Cam that shuts a breaker's poles by lifting a toggle's roller.

- Shaft: 20 mm, with a flat 8.5 mm from its axis. It turns one way only.
- 0 to 203 degrees: a closing spring is charged by hand. Poles that are shut must stay shut.
- From 203 degrees the spring drives, with a force that falls from 3.58 to 1.1 kN. The poles must be shut at 339 degrees.
- Roller: 22 mm in diameter. With the poles shut its axis is 59 mm from the shaft's, and stands 11 degrees on, in the direction of turning, from where the shaft's flat faces at 0 degrees.
- With the poles open, at 203 degrees, the roller must be able to drop until its axis is 45.8 mm out, 17 degrees back against the turning from where it stands with the poles shut. Only then does the toggle's latch reset.
- Links beside the roller stand 8.7 mm apart, and the cam passes between them.
- Load: about 22 J / 13.2 mm = 1.7 kN on average, to be tested.
- 5,000 operations; 1,000 a year.

The roller's positions set the two radii. The crest is 59 - 11 = 48 mm. The low part is 33 mm, which leaves 45.8 - 11 - 33 = 1.8 mm under the roller. The rise begins there and takes 0.2 mm of it, so 1.6 mm is left for the latch to drop in freely.

The crest runs for 226 degrees, from 339 round to 205, so shut poles stay shut through the whole charging stroke. There the edge falls straight toward the axis. A sloping fall would foul the dropped roller, which clears the edge by only about 0.7 mm.

The rise takes 120 degrees, with half the lift in the first 41. It is steep while the spring pushes hard and gentle as it runs down.

The cam is 8 mm thick, to pass between the links. It is milled from wear steel that is bought at 450 HB: the track is hard enough for the roller, and no later hardening distorts the bore. The bore has 0.06 mm of play and a driving flat. Retaining compound fills the play and keeps the cam in its place along the shaft. In the bore's two corners beside the flat, a 4 mm cutter would leave 0.09 mm, and the shaft's edges have only 0.03 mm of room. So the cutter runs on along the flat at both ends, 0.4 mm into the bore's round side: the edges keep their room, and the flat keeps its full width to drive. The R6.5 corner at the foot of the drop admits a 12 mm cutter.

The part in build123d (millimetres):

```python
"""Drive cam. Lifts the toggle while the spring still pushes hard, and holds it up while the spring is charged again.
Drawn at 0 degrees: the shaft's flat faces +x, and the cam turns from x toward y."""

import math
from build123d import *

CONTACT_PIVOT, CONTACT_OPEN, CONTACT_WIPE = (222, 130), 16, 3  # the carrier leans forward when open, and rearward when shut
CARRIER_EYE = (-50, 85)
SHAFT = 20
SHAFT_FLAT = 8.5
HUB_SLIP = 0.06
POLE_SHAFT = (102, 245)
LEVER = 35
POLE_LINK = 68
CAM_SHAFT, CAM_ROLLER, CHARGED, SHUT = (-12, 175), 22, 203, 339  # turn of the cam shaft with the spring charged, and with the poles shut
DRIVE_CAM = (33, 48)
MAIN_LINK = 67.5
CAM_WIDE = 8


def polar(radius, angle, centre=(0, 0)):
    return (centre[0] + radius * math.cos(math.radians(angle)), centre[1] + radius * math.sin(math.radians(angle)))


def heading(start, end):
    return math.degrees(math.atan2(end[1] - start[1], end[0] - start[0]))


def swung(point, angle, centre=(0, 0)):
    """Where a point, given from a centre, lies after a turn about it."""
    return polar(math.hypot(*point), heading((0, 0), point) + angle, centre)


def knee(a, reach_a, b, reach_b):
    """Where two links from a and b meet, to the right of the line from a to b."""
    apart = math.dist(a, b)
    return polar(reach_a, heading(a, b) - math.degrees(math.acos((reach_a**2 + apart**2 - reach_b**2) / (2 * reach_a * apart))), a)


EYE_OPEN, EYE_SHUT = (swung(CARRIER_EYE, angle, CONTACT_PIVOT) for angle in (CONTACT_OPEN, -CONTACT_WIPE))
LEVER_OPEN, LEVER_SHUT = (knee(POLE_SHAFT, LEVER, eye, POLE_LINK) for eye in (EYE_OPEN, EYE_SHUT))
KNEE_OPEN, KNEE_SHUT = (knee(CAM_SHAFT, DRIVE_CAM[1] + CAM_ROLLER / 2, tip, MAIN_LINK) for tip in (LEVER_OPEN, LEVER_SHUT))


def rect(a0, a1, b0, b1, radius=0):
    with BuildSketch() as sketch:
        with Locations(((a0 + a1) / 2, (b0 + b1) / 2)):
            if radius:
                RectangleRounded(abs(a1 - a0), abs(b1 - b0), radius)
            else:
                Rectangle(abs(a1 - a0), abs(b1 - b0))
    return sketch.sketch


def discs(diameter, centres=((0, 0),)):
    with BuildSketch() as sketch:
        with Locations(*centres):
            Circle(diameter / 2)
    return sketch.sketch


def pad(sketch, axis, start, end, draft=0, mode=Mode.ADD, rounded=0):
    """Extrudes a sketch along an axis; with draft it narrows toward the end, whose edges may be rounded."""
    plane = {"x": Plane.YZ.offset(start), "y": Plane.XZ.offset(-start), "z": Plane.XY.offset(start)}[axis]
    solid = extrude(sketch, abs(end - start), dir=(0, 0, 1), taper=draft, mode=Mode.PRIVATE)
    if rounded:
        solid = solid.fillet(rounded, solid.edges().group_by(Axis.Z)[-1])
    if (end < start) != (axis == "y"):
        solid = mirror(solid, Plane.XY, mode=Mode.PRIVATE)
    add(plane * solid, mode=mode)


def flatted(play, flat=SHAFT_FLAT):
    """The section of a shaft with a driving flat, or of a bore for it."""
    return discs(SHAFT + play) - rect(flat + play / 2, SHAFT, -SHAFT, SHAFT)


def flank(start, end, first, last, lead):
    """A harmonic rise from one radius to another between two angles; with a lead under 1 it is steep at first and gentle at the end."""
    Spline(*[polar(first + (last - first) * (1 - math.cos(math.pi * (k / 18) ** lead)) / 2, start + (end - start) * k / 18) for k in range(19)])


def dwell(start, end, radius):
    ThreePointArc(*(polar(radius, angle) for angle in (start, (start + end) / 2, end)))


(low, high), rest = DRIVE_CAM, round(heading(CAM_SHAFT, KNEE_SHUT))
crest, cliff = rest + 360 - SHUT, rest - CHARGED - 2
with BuildPart() as part:
    with BuildSketch() as profile:
        with BuildLine():
            dwell(crest, cliff, high)
            Line(polar(high, cliff), polar(low, cliff))
            dwell(cliff, cliff - 14, low)
            flank(cliff - 14, crest - 360, low, high, 0.65)
        make_face()
        fillet(profile.vertices().sort_by_distance((*polar(low, cliff), 0))[0], 6.5)
    bore = flatted(HUB_SLIP) + rect(0, SHAFT_FLAT + HUB_SLIP / 2, -7.3, 7.3, 2)  # a 4 mm cutter runs on along the flat, to clear the shaft's edges
    pad(profile.sketch - bore, "z", 0, CAM_WIDE)

result = part.part
```
